- Closes the outer side of a camera's upright arm and hides the belt drive or cable; it comes off for service. Two per camera, 40,000 a year, the same on both sides.
- Datum: the vertical pan axis, heights above the table.
- Arm rim to sit on: radius 59.3 mm at height 52.3, 62.5 at 58.5, 61.9 at 111 and 58.4 at 163.8, curved between the last three. Seen from the side, the arm is ±33.9 mm wide at the bottom and ±28.6 at the top, with 10.5 mm upper corners.
- Metal leg inside: 2.5 mm thick, inner face 45.5 mm out. Windows 2.4 × 6 mm, with their outer edges 22 mm to each side, at heights 84 and 152.
- Moving parts reach 56.8 mm out on the tilt axis, height 138.
- The arm turns over a base whose front edge is 66 mm from the pan axis.
- Handled often, and in full view.

The arm's rim already gives the inner surface, so the cover is a curved skin 2 mm thick over it. That puts the outside at 64.5 mm radius at most, within the base's front edge, and leaves over 3 mm beyond the drive at its axis. I mould it in PC-ABS and paint it matt grey. The outer edges have a 0.6 mm chamfer.

No screw should show, so four latches reach inward through the leg's windows and catch behind it. Each is 5 mm wide and 1.6 mm thick at the tip, with a 0.5 mm barb. The upper pair is the shorter, because the skin curves inward there. With about 9.7 mm free, bending strain is 1.5 × 1.7 × 0.5/9.7² = 1.4 %.

The barbs have ramps 30° off square, which let go under a firm pull. I accept a lighter hold for that. The mould opens outward and needs two slides for the latch notches.

CAD program (FreeCAD, mm):

```python
"""Arm cover."""

import math
import FreeCAD as App
import Part
from FreeCAD import Vector

WALL = 2
DRAFT = 0.6
FRAME_T = 2.5
LATCH_W = 5
LATCH_T = 1.6
LATCH_NOSE = 1.5
BARB = 0.5
LATCH_RAMP = 30
LATCH_PLAY = 0.2
YOKE_Z = 52.3
ARM_TOP_Z = 163.8
COVER_ROWS = [(61.3, YOKE_Z), (64.5, 58.5), (63.9, 111), (60.4, ARM_TOP_Z)]  # radius, height
ARM_X, ARM_LOW, ARM_HIGH, ARM_CORNER, COVER_BEVEL = 40.4, 33.9, 28.6, 10.5, 0.6
LEG_X = 45.5
COVER_LATCH_Y = 22
COVER_LATCH_ZS = (84, 152)


def tan(degrees):
    return math.tan(math.radians(degrees))


def polygon(points):
    return Part.makePolygon(points + points[:1])


def latch(length, neck):
    """A tab that hangs from z = length. Its barb faces +x and catches under an edge at the origin; a ramp, in degrees off square, draws it tight and lets go under a firm pull."""
    sections = []
    for z, grow in ((-LATCH_NOSE, -LATCH_NOSE * tan(DRAFT)), (length, length * tan(DRAFT))):
        x0, x1 = BARB - LATCH_T - grow, BARB + grow
        y = LATCH_W / 2 + grow
        sections.append(polygon([Vector(x0, -y, z), Vector(x1, -y, z), Vector(x1, y, z), Vector(x0, y, z)]))
    tab = Part.makeLoft(sections, True, True)
    root, tip = (-x * tan(LATCH_RAMP) for x in (-0.05, BARB + 0.05))
    for outline in (
        [(-0.05, neck), (-0.05, root), (BARB + 0.05, tip), (2, tip), (2, neck)],
        [(-0.1, -LATCH_NOSE), (2, -LATCH_NOSE), (2, -BARB - 0.1), (BARB, -BARB - 0.1)],
    ):
        relief = Part.Face(polygon([Vector(x, -LATCH_W, z) for x, z in outline]))
        tab = tab.cut(relief.extrude(Vector(0, 2 * LATCH_W, 0)))
    return tab


def yoke_body(inset):
    """The round body that the arm covers are cut from."""
    rows = [Vector(0, r - inset, z) for r, z in COVER_ROWS]
    lines = Part.makePolygon([rows[3], Vector(0, 0, ARM_TOP_Z), Vector(0, 0, YOKE_Z), rows[0], rows[1]])
    arc = Part.Arc(rows[1], rows[2], rows[3]).toShape()
    profile = Part.Face(Part.Wire(lines.Edges + [arc]))
    return profile.revolve(Vector(0, 0, 0), Vector(0, 0, 1), 360)


def arm_block():
    """The right arm's outline, seen from the side, carried outward past the round body."""
    reach = COVER_ROWS[1][0] + 1
    half = [(ARM_LOW, YOKE_Z), (ARM_HIGH, ARM_TOP_Z)]
    outline = half + [(-y, z) for y, z in half[::-1]]
    block = Part.Face(polygon([Vector(ARM_X, y, z) for y, z in outline])).extrude(Vector(reach - ARM_X, 0, 0))
    corners = [e for e in block.Edges if e.BoundBox.XLength > 1 and e.BoundBox.ZMin > ARM_TOP_Z - 1]
    return block.makeFillet(ARM_CORNER, corners)


cover = arm_block().common(yoke_body(0)).Solids[0]
rim = [
    edge
    for face in cover.Faces
    if not isinstance(face.Surface, Part.Plane) and face.BoundBox.YLength > ARM_LOW
    for edge in face.Edges
    if edge.BoundBox.ZLength > 0.1
]
cover = cover.makeChamfer(COVER_BEVEL, rim).cut(yoke_body(WALL))

# The latches end halfway into the wall
latch_limit = yoke_body(WALL / 2)
for z in COVER_LATCH_ZS:
    for s in (1, -1):
        tab = latch(16, FRAME_T + LATCH_PLAY)
        turn = App.Rotation(Vector(0, s, 0), Vector(0, 0, s), Vector(1, 0, 0), "ZXY")
        tab.Placement = App.Placement(Vector(LEG_X, s * COVER_LATCH_Y, z), turn)
        cover = cover.fuse(tab.common(latch_limit))

result = cover
Part.show(result)
```
